Copper coils in a 200 V servo motor must be kept off the iron of the stator's slots. This part lines one slot. Datum: motor axis, and the centreline of a tooth, which lies 15° from the slot's centreline.

- Slot: 110 mm long; its side is 5.25 mm from the tooth's centreline, its floor 54 mm from the axis, square to the tooth. Corners are rounded 0.8 mm.
- The tooth's shoe starts 39.3 mm from the axis and slopes 35° toward the bore. The slot's mouth is 3.5 mm wide and must stay open for the winding needle.
- At each end an insulator covers the iron and leaves 3.2 mm of height for the liner's end.
- At least 3 mm from copper to iron round the ends.
- Winding about 120 °C in steady duty, tripped at 150 °C; varnished after winding.
- 240,000 a year.

The liner has one section from end to end, so it comes as polyester channel, ready creased, and is only cut to length. The wall is 0.5 mm, with 0.02 mm of play to the iron.

It follows both sides and the floor, then folds 3 mm along the back of each shoe. The lips stop about 0.2 mm short of the mouth's edges, so the needle's way stays open.

Cut to 116 mm, it stands 3 mm out of the stack at each end, inside the 3.2 mm under the insulator. From copper to iron is then 3 mm along the cuff plus 0.5 mm over its edge. Polyester suits 120 °C; the 150 °C trip point is for short spells only, and this is the part's weak side.

CAD program (build123d, mm):

```python
"""Slot liner."""

from math import cos, radians, sin, tan
from build123d import *

STACK_L = 110
DRAFT = 1
TEETH = 12
TOOTH_W = 10.5
SHOE_X = 39.3
SHOE_ANGLE = 35
YOKE_X = 54
HALF_PITCH = 180 / TEETH
LINER_T, LINER_PLAY, LINER_BEND, LINER_LIP = 0.5, 0.02, 0.5, 3
LINER_CUFF = 3  # how far the liner stands out of the stack at each end, for creepage
LINER_L = STACK_L + 2 * LINER_CUFF


def polar(r, angle):
    return r * cos(radians(angle)), r * sin(radians(angle))


def turned_by(corners, angle):
    c, s = polar(1, angle)
    return [(x * c - y * s, x * s + y * c, *rest) for x, y, *rest in corners]


def mirrored(corners):
    """Half an outline, and its image in the x axis."""
    return [*corners, *[(x, -y, *rest) for x, y, *rest in corners[::-1] if abs(y) > 1e-6]]


def lean(height, angle=DRAFT):
    return height * tan(radians(angle))


def slot_wall(inset=0):
    """Root of the shoe, root of the tooth and middle of the slot's floor, in a tooth's frame, inset into the slot."""
    side, floor = TOOTH_W / 2 + inset, YOKE_X - inset
    return [(SHOE_X + lean(inset, 45 - SHOE_ANGLE / 2), side), (floor, side), (floor, lean(floor, HALF_PITCH))]


def along_shoe(start, length):
    return start[0] - length * sin(radians(SHOE_ANGLE)), start[1] + length * cos(radians(SHOE_ANGLE))


def liner_path():
    """The middle of the liner's wall, round a slot that is symmetric about x."""
    wall = slot_wall(LINER_PLAY + LINER_T / 2)
    return mirrored(turned_by([along_shoe(wall[0], LINER_LIP), *wall], -HALF_PITCH))


with BuildPart() as liner:
    with BuildSketch():
        with BuildLine() as path:
            FilletPolyline(*liner_path(), radius=LINER_BEND + LINER_T / 2)
        trace(path.line, line_width=LINER_T)
    extrude(amount=LINER_L, dir=(0, 0, 1))

result = liner.part
```
